This plate joins a robot's crosswise rails to its upright arm. Datum (x,z): arm centreline, crosswise-arm mid-height, front face.

- Behind: size-20 guide blocks, M5 on 32×36, at (−136,45), (55,45), (−78,−45), (55,−45); 4 mm dowels above the upper pair.
- Front: two upright blocks at (0,−85), (0,110), dowelled at x 24.
- Lift reducer behind at (−120,130): pilot 68, four M6 on 80. M8 idlers in front at (−64,98), (−64,162). Belt pull 1,300 N.
- Crosswise belt wheels pass through x −123 to −23, z −14 to 22.5; M6 for their bar at (−85,32.5), (−61,32.5).
- Front: M5 belt anchor at (−46,−27), (−46,−49); M8 buffer bracket at x 64/82, z 134/158.
- M12×1 switches: (60,77), (83,77), (41,134), (41,159).
- Edges: M5 mast on top, x −75/−30/15; M4 cover left, z 75/130; M6 buffers left z 45, right z −62.

It rides on two fast axes. 400 a year.

Everything here must stay square to everything else, so I make one plate and cut its bores and dowel holes in one set-up, from the rear; the dowel holes go right through. It accelerates on two axes, which favours aluminium: 6061 at 16 mm weighs under 3 kg, where steel would weigh over 7.

The idler screws set the thickness. M8 in aluminium wants at least one and a half diameters of thread, and 16 mm gives that with some to spare. It also leaves 10.5 mm under the sunk M5 heads.

The plate is 263 × 306 mm. The crosswise belt wheels need a window, which I leave open to the left. Below it a tongue reaches left to x −103 to hold the lower left guide block. The reducer sits in a 68 mm bore 4 mm deep, with counterbored screws from the front. The plate is anodised, with fits masked.

The part in build123d (millimetres):

```python
"""Slide plate."""

from collections import namedtuple
from math import cos, radians, sin
from build123d import *

def grid(us, vs):
    return [(u, v) for u in us for v in vs]


def pair(half, middle=0):
    return (middle - half, middle + half)


def row(first, pitch, count):
    return [first + k * pitch for k in range(count)]


PITCH = {3: 0.5, 4: 0.7, 5: 0.8, 6: 1, 8: 1.25, 10: 1.5, 12: 1.75, 16: 2}
CLEARANCE = {3: 3.4, 4: 4.5, 5: 5.5, 6: 6.6, 8: 9, 10: 11, 12: 13.5, 16: 18}
COUNTERBORE = {5: 9.5, 6: 11, 8: 16, 10: 20}
SUNK, SUNK_HEAD = 5.5, 11.2  # M5: depth of a counterbore, mouth of a countersink
LEAD_IN = 0.5
TIGHT = 0.02
PEG_D = 4
Buffer = namedtuple("Buffer", "d high stud")  # cellular polyurethane; each has room to give half its height or more
LONG_BUMPER = Buffer(20, 30, 6)
GUIDE_H = 30
BLOCK_W = 44
BLOCK_ALONG, BLOCK_ACROSS = 18, 16  # half the hole pattern
BLOCK_PEG = (BLOCK_W + PEG_D) / 2  # from a block's middle to the dowel that its reference side lies against
Belt = namedtuple("Belt", "pitch width back tooth tooth_w cord")
BELT_5M = Belt(5, 25, 1.5, 2.1, 3.05, 0.57)
Clamp = namedtuple("Clamp", "belt length width jaw block jack")
CLAMP_5M = Clamp(BELT_5M, 50, 43, 7.5, 12, 6)
BELT_OFF = 2  # from a drive mount's face to its belt
Idler = namedtuple("Idler", "d flange belt screw start inner outer")  # from the mount's face: belt's edge, first bearing, end of the second
IDLER_5M = Idler(36, 40, BELT_5M, 8, BELT_OFF, 2.5, 22)
VERTICAL_IDLER = IDLER_5M._replace(d=50, flange=54)  # the smallest wheel that a 5M belt with high-flex steel cord may be bent backward round
Gear = namedtuple("Gear", "size outside pilot circle screw shaft reach key barrel length motor_pilot motor_circle motor_shaft")  # size: the motor's flange
GEAR_90, GEAR_70 = Gear(80, 90, 68, 80, 6, 22, 46, 6, 60, 100, 70, 90, 19), Gear(60, 70, 52, 62, 5, 16, 36, 5, 45, 75, 50, 70, 14)
Motor = namedtuple("Motor", "watts torque body brake cap")
Drive = namedtuple("Drive", "motor rpm overload gear ratio teeth idler spread rise mount")
CROSSWISE = Drive(Motor(400, 1.27, 88, 0, 36), 3000, 3, GEAR_70, 5, 30, IDLER_5M, 30, 98, 8)
VERTICAL = Drive(Motor(750, 2.39, 92, 38, 30), 4000, 1.8, GEAR_90, 7, 30, VERTICAL_IDLER, 32, 81, 16)  # its brake holds 940 N against 320 of weight and payload
PEDESTAL_H = 297
BEAM_H = 100
PAD_T = 13
BEAM_TOP = PEDESTAL_H + PAD_T + BEAM_H
SEAT_T = 8
CARRIAGE_Z = BEAM_TOP + SEAT_T + GUIDE_H
DECK_T = 20
ARM_Z = 520
CROSSWISE_GAUGE = 45
SLIDE_T = VERTICAL.mount
SLIDE_LEFT = -168
SLIDE_RIGHT = 95
SLIDE_TOP = 176
SLIDE_BOTTOM = -130
CROSSWISE_BLOCKS = [(-136, CROSSWISE_GAUGE), (55, CROSSWISE_GAUGE), (-78, -CROSSWISE_GAUGE), (55, -CROSSWISE_GAUGE)]
VERTICAL_BLOCK_ZS = (-85, 110)
CROSSWISE_PEGS, VERTICAL_PEGS = grid((-136, 50), [CROSSWISE_GAUGE + BLOCK_PEG]), grid([BLOCK_PEG], VERTICAL_BLOCK_ZS)
CROSSWISE_DRIVE_X, VERTICAL_DRIVE_Z = -73, 130
BELT_STAND = CLAMP_5M.jaw + BELT_5M.back  # from an arm's face to its belt's back
MOUNT_Z = BELT_5M.width / 2 + BELT_OFF
BAR = 20
BAR_SINK = 7
BAR_Z = MOUNT_Z + CROSSWISE.mount
BAR_BACK_SCREWS = grid(pair(12, CROSSWISE_DRIVE_X), [BAR_Z + BAR / 2])
COVER_RIM_SCREWS = grid([SLIDE_T / 2], (75, 130))
LOOP_ANCHOR_X = -46
LOOP_ANCHOR_Z = -28
LOOP_ANCHOR_CRANK = -10
LOOP_ANCHOR_SCREWS = grid([LOOP_ANCHOR_X], pair(11, LOOP_ANCHOR_Z + LOOP_ANCHOR_CRANK))
BUFFER_Z = 146
BUFFER_SCREWS = grid((64, 82), pair(12))
INNER_BUMPER, OUTER_BUMPER = (SLIDE_T / 2, CARRIAGE_Z + DECK_T / 2 - ARM_Z), (6, CROSSWISE_GAUGE)  # the inner one, on the right, meets the carriage plate 27 beyond the start of the crosswise stroke
CROSSWISE_SENSORS, VERTICAL_SENSORS = grid((60, 83), [77]), grid([41], (134, 159))  # overtravel, home; home, overtravel
SHELF_SCREWS = grid((-75, -30, 15), [SLIDE_T / 2])
ARMS_W = 60
CUT = Mode.SUBTRACT
WAY = {"X": Vector(1, 0, 0), "Y": Vector(0, 1, 0), "Z": Vector(0, 0, 1)}
ACROSS = {"X": Plane.YZ, "Y": Plane.XZ, "Z": Plane.XY}
BELOW = (Align.CENTER, Align.CENTER, Align.MAX)


def on(side, level, spots):
    """Seats on the face that looks toward side ("+X" ... "-Z"); each one's z points out of the work."""
    way = WAY[side[1]]
    return [Location(Plane(ACROSS[side[1]].from_local_coords(spot) + way * level, ACROSS[side[1]].x_dir, way * int(side[0] + "1"))) for spot in spots]


def moved(spots, by):
    return [(u + by[0], v + by[1]) for u, v in spots]


def polar(radius, angle, centre=(0, 0)):
    return (centre[0] + radius * cos(angle), centre[1] + radius * sin(angle))


def bolt_circle(across, centre=(0, 0)):
    return [polar(across / 2, radians(angle), centre) for angle in row(45, 90, 4)]


def outline(corners):
    """A sketch through corners (u, v) or (u, v, radius)."""
    with BuildSketch() as sketch:
        Polygon(*[corner[:2] for corner in corners], align=None)
        for u, v, radius in (corner for corner in corners if len(corner) == 3 and corner[2]):
            fillet(sketch.vertices().sort_by_distance((u, v, 0))[0], radius)
    return sketch.sketch


def prism(axis, sketch, span, mode=Mode.ADD):
    """Extrudes a sketch along an axis, from one level to another."""
    extrude(sketch.moved(Location(WAY[axis] * min(span)) * Location(ACROSS[axis])), max(span) - min(span), dir=WAY[axis], mode=mode)


def holes(seats, across, depth):
    with Locations(*seats):
        Cylinder(across / 2, depth, align=BELOW, mode=CUT)


def countersink(seats, across, mouth):
    with Locations(*seats):
        Cone(across / 2, mouth / 2, (mouth - across) / 2, align=BELOW, mode=CUT)


def bored(seats, across, depth):
    """A fitting bore with its lead-in."""
    holes(seats, across, depth)
    countersink(seats, across, across + 2 * LEAD_IN)


def clear(seats, size, depth, sunk=0):
    """Clearance holes, counterbored if sunk."""
    holes(seats, CLEARANCE[size], depth)
    if sunk:
        holes(seats, COUNTERBORE[size], sunk)


def tapped(seats, size, depth):
    """Blind threads, with the tap drill three pitches deeper."""
    holes(seats, size, depth)
    holes(seats, size - PITCH[size], depth + 3 * PITCH[size])


def peg_holes(seats, depth):
    """Reamed for small dowels to be pressed in."""
    holes(seats, PEG_D - TIGHT, depth)


def block_screws(centres, along):
    """The screws of guide blocks that run along the first (0) or second (1) coordinate."""
    du, dv = (BLOCK_ACROSS, BLOCK_ALONG) if along else (BLOCK_ALONG, BLOCK_ACROSS)
    return [spot for u, v in centres for spot in grid(pair(du, u), pair(dv, v))]


def reducer_seat(drive, axis, pulley_face, reducer_face, centre):
    """Pilot, shaft hole and four sunk screws for a planetary reducer: counterbored, or countersunk in the thin crosswise mount."""
    front, back = ("-", "+") if pulley_face < reducer_face else ("+", "-")
    gear = drive.gear
    seats = on(front + axis, pulley_face, bolt_circle(gear.circle, centre))
    holes(on(back + axis, reducer_face, [centre]), gear.shaft + 12, drive.mount)
    bored(on(back + axis, reducer_face, [centre]), gear.pilot, 4)
    clear(seats, gear.screw, drive.mount)
    if drive is CROSSWISE:
        countersink(seats, CLEARANCE[gear.screw], SUNK_HEAD)
    else:
        holes(seats, COUNTERBORE[gear.screw], gear.screw)


VERTICAL_BELT_X = -ARMS_W / 2 - BELT_STAND

notch = BAR_Z + 0.5
with BuildPart() as plate:
    prism("Y", outline([
        (SLIDE_LEFT, SLIDE_TOP, 3), (SLIDE_LEFT, 31), (-157, 20), (-119, 20), (-116, notch, 6), (-19, notch, 6), (-19, -18, 6), (-103, -18, 3),
        (-103, -72, 5), (-53.5, -72, 1), (-53.5, -64, 5.5), (-26, -64, 5.5), (-26, SLIDE_BOTTOM, 5), (SLIDE_RIGHT, SLIDE_BOTTOM, 5), (SLIDE_RIGHT, SLIDE_TOP, 5)]), (0, SLIDE_T))
    clear(on("-Y", 0, block_screws(CROSSWISE_BLOCKS, 0)), 5, SLIDE_T, SUNK)
    clear(on("+Y", SLIDE_T, block_screws(grid([0], VERTICAL_BLOCK_ZS), 1) + LOOP_ANCHOR_SCREWS), 5, SLIDE_T, SUNK)
    clear(on("+Y", SLIDE_T, moved(BUFFER_SCREWS, (0, BUFFER_Z))), 8, SLIDE_T)
    reducer_seat(VERTICAL, "Y", 0, SLIDE_T, (VERTICAL_BELT_X - VERTICAL.rise, VERTICAL_DRIVE_Z))
    holes(on("-Y", 0, grid([VERTICAL_BELT_X - VERTICAL_IDLER.d / 2], pair(VERTICAL.spread, VERTICAL_DRIVE_Z))), VERTICAL_IDLER.screw, SLIDE_T)
    clear(on("+Y", SLIDE_T, BAR_BACK_SCREWS), 6, SLIDE_T, BAR_SINK)
    holes(on("-Y", 0, CROSSWISE_SENSORS + VERTICAL_SENSORS), 12, SLIDE_T)
    tapped(on("+Z", SLIDE_TOP, SHELF_SCREWS), 5, 11)
    tapped(on("-X", SLIDE_LEFT, COVER_RIM_SCREWS), 4, 10)
    tapped(on("+X", SLIDE_RIGHT, [INNER_BUMPER]) + on("-X", SLIDE_LEFT, [OUTER_BUMPER]), LONG_BUMPER.stud, 12)
    peg_holes(on("-Y", 0, CROSSWISE_PEGS + VERTICAL_PEGS), SLIDE_T)

result = plate.part
```
